Two long aluminium rails on the working deck carry the winch and the stern frame. I need the supports that hold them off the deck, so that water runs away underneath.

From the deck's top surface, the rail's underside is at 35 mm. The rail is a flat bar 90 mm wide and 20 mm thick, lying flat. Supports stand under its centreline, 450 to 580 mm apart. The deck is 4.8 mm welded aluminium plate.

The worst support sees 2 kN, up or down, when the stern frame swings out with its load. The deck is wet with salt water all day. Fourteen a boat makes 168 a year, so please keep it to very little work.

The only exact size is the 35 mm height. If that is the thickness of the stock, nothing has to be machined, and with 168 a year that matters. So the pad is 50 x 35 mm flat bar in 6061-T6, sawn to 80 mm.

The 80 mm lies across the rail. It leaves 5 mm under each edge of the 90 mm rail, where a fillet weld can sit. The 50 mm lies along the rail, so most of the space between supports stays open for water.

Strength is not the limit. A 2 kN pull over the 260 mm weld round its foot, with a 3.5 mm throat, is about 2 MPa. A solid block also has no cavity to trap salt water. It is welded to deck and rail and painted with the hull.

The model, in FreeCAD:

```python
"""Rail pad. x runs along the rail, z across it from one sawn end, and y up, with the deck at y = -17.5.

DECK and RAIL_TOP are heights in the boat, and serve only to give the pad's height."""

import FreeCAD as App
import Part
from FreeCAD import Vector

DECK = 1295
RAIL = (90, 20)
RAIL_TOP = 1350

RAIL_PAD = (50, RAIL_TOP - RAIL[1] - DECK, 80)

w, h, length = RAIL_PAD
result = Part.makeBox(w, h, length, Vector(-w / 2, -h / 2, 0))
Part.show(result)
```
